- Friction facing for a hoist's load brake. Two of them grip a steel ratchet from both sides; 6,000 are needed a year.
- Each belongs on a flat steel face of 148 mm diameter and turns with it. One of these faces has a boss of 105.9 mm standing through the ring.
- The ratchet's ground faces reach from 106 mm out to its tooth roots at 150 mm.
- With the brake shut, 1.5 mm lies between each steel face and the ratchet.
- Clamping force: 16.7 kN at rated load, 23.7 kN at most.
- Together the two must hold 165 Nm at rated load, in gear oil, with a friction of 0.09.
- While a load is lowered they slip at 147 rpm, and a full load puts about 2.5 kW into the oil.

The ring has to hold in oil and also slip in it for a whole lowering run. Sintered bronze does both, and pressing powder gives a thin flat ring.

It uses nearly all the width there is, from 106 to 146 mm. It reaches far out because torque grows with the mean radius; reaching in to 106 mm costs some of that radius, but adds area and so keeps the pressure down. At 63 mm, two faces hold 2 × 0.09 × 16.7 kN × 63 mm = 189 Nm against the 165 Nm needed.

Twelve radial grooves, 3 mm wide, wipe the oil film off the ratchet; on a smooth ring the film would carry part of the clamp. They take 720 of 7,920 mm², so the pressure is 16.7 kN / 7,200 mm² = 2.3 MPa, and 3.3 MPa at the highest clamp.

The grooves are 0.5 mm deep in 1.5 mm, which leaves 1 mm of bronze under them. The plain back is bonded to the steel, which carries the thin ring.

The part in CadQuery (millimetres):

```python
"""Brake ring. Its back is bonded to steel; the grooves in its face wipe off the oil film."""

import cadquery as cq

RING_T = 1.5
OIL_GROOVES = 12
OIL_GROOVE = (3, 0.5)
BRAKE_RING_D = 146
RATCHET_BORE = 106

outside = BRAKE_RING_D
bore = RATCHET_BORE

width, depth = OIL_GROOVE
grooves = (
    cq.Workplane("XY", origin=(0, 0, RING_T))
    .polarArray((outside + bore) / 4, 0, 360, OIL_GROOVES)
    .rect(outside - bore, width)
    .extrude(depth, both=True)
)

result = (
    cq.Workplane("XY")
    .circle(outside / 2)
    .circle(bore / 2)
    .extrude(RING_T)
    .cut(grooves)
)
```
